Design the plate behind which a medicine compartment's lock catches. It sits inside, on the inner face of a 20 mm wide slotted post. Datum: that face, on the post's centreline at the lock's height; x runs toward the door's middle.

- Lock axis at x = 54. Its cam is 16 wide, reaches 38 and turns a quarter. With the door shut, the cam's bearing face is 4.1 inward of the post. The door may start 2 mm further out, held off by its seal, and must be drawn in.
- Locked door pulled by hand: 100 N on the cam.
- A lock sensor on the inner side: two M3 screws, 6 above and below the datum.
- A magnet catch with M4 stud at x = 29, 50 below.
- The post takes M4 nuts in its slot.
- Wiped with disinfectant; 24 a year.

The cam has to pull the door in by up to 2 mm, so the edge that it meets first is thinner than the rest. A laser-cut 4 mm plate leaves 0.1 mm to the cam when the door is shut. Its edge is ground down to 2 mm with a 15° ramp, 7.5 long.

The plate reaches from x = −9 to 41. The cam meets the ramp 13 mm from the lock's axis and has full thickness under it from 20.5. A pull on the door presses the plate against the post, and the 23.5 mm that overhang see 100 × 23.5 / (16 × 4² / 6) = 55 MPa even if only a strip as wide as the cam carries it. 304 yields at about 200.

At 86 mm high it also holds sensor and magnet, so all three are set by one piece. Two M4 screws from inside hold it, out of reach when the door is locked.

Stainless 304 needs no coating, which the cam would soon rub off.

CAD program (build123d, mm):

```python
"""Door stop. The cam climbs its ramp and draws the door in against its seal and the magnet catch."""

from math import radians, tan
from build123d import *

CLEAR = {3: 3.4, 4: 4.5, 5: 5.5, 6: 6.6, 8: 9.0}
STOP_X, STOP_Y, STOP_T, STOP_EDGE, STOP_RAMP, STOP_SCREWS = (-9, 41), (-60, 26), 4, 2, 15, [(0, -48), (0, 18)]  # from the post, at the lock's height
MAGNET_AT = (29, -50)
SENSOR_SCREWS = [(0, -6), (0, 6)]
ON = (Align.CENTER, Align.CENTER, Align.MIN)
CUT = Mode.SUBTRACT


def rod(d, z0, z1, at=((0, 0),), mode=Mode.ADD):
    with Locations(*[(x, y, z0) for x, y in at]):
        Cylinder(d / 2, z1 - z0, align=ON, mode=mode)


def slab(w, l, r, z0, z1, at=((0, 0),), mode=Mode.ADD):
    with BuildSketch(Plane.XY.offset(z0)) as outline:
        with Locations(*at):
            RectangleRounded(w, l, r)
    extrude(outline.sketch, amount=z1 - z0, mode=mode)


def drawn(plane, points):
    with BuildSketch(plane) as section:
        Polygon(*points, align=None)
    return section.sketch


def door_stop_blank():
    (x0, x1), (y0, y1) = STOP_X, STOP_Y
    with BuildPart() as blank:
        slab(x1 - x0, y1 - y0, 3, -STOP_T, 0, [((x0 + x1) / 2, (y0 + y1) / 2)])
        rod(CLEAR[4], -STOP_T, 0, STOP_SCREWS + [MAGNET_AT], CUT)
        rod(3, -STOP_T, 0, SENSOR_SCREWS, CUT)
    return blank.part


edge, run = STOP_X[1], (STOP_T - STOP_EDGE) / tan(radians(STOP_RAMP))
with BuildPart() as stop:
    add(door_stop_blank())
    extrude(drawn(Plane.XZ, [(edge, -STOP_EDGE), (edge - run, -STOP_T), (edge, -STOP_T)]), amount=-STOP_Y[0], both=True, mode=CUT)

result = stop.part
```
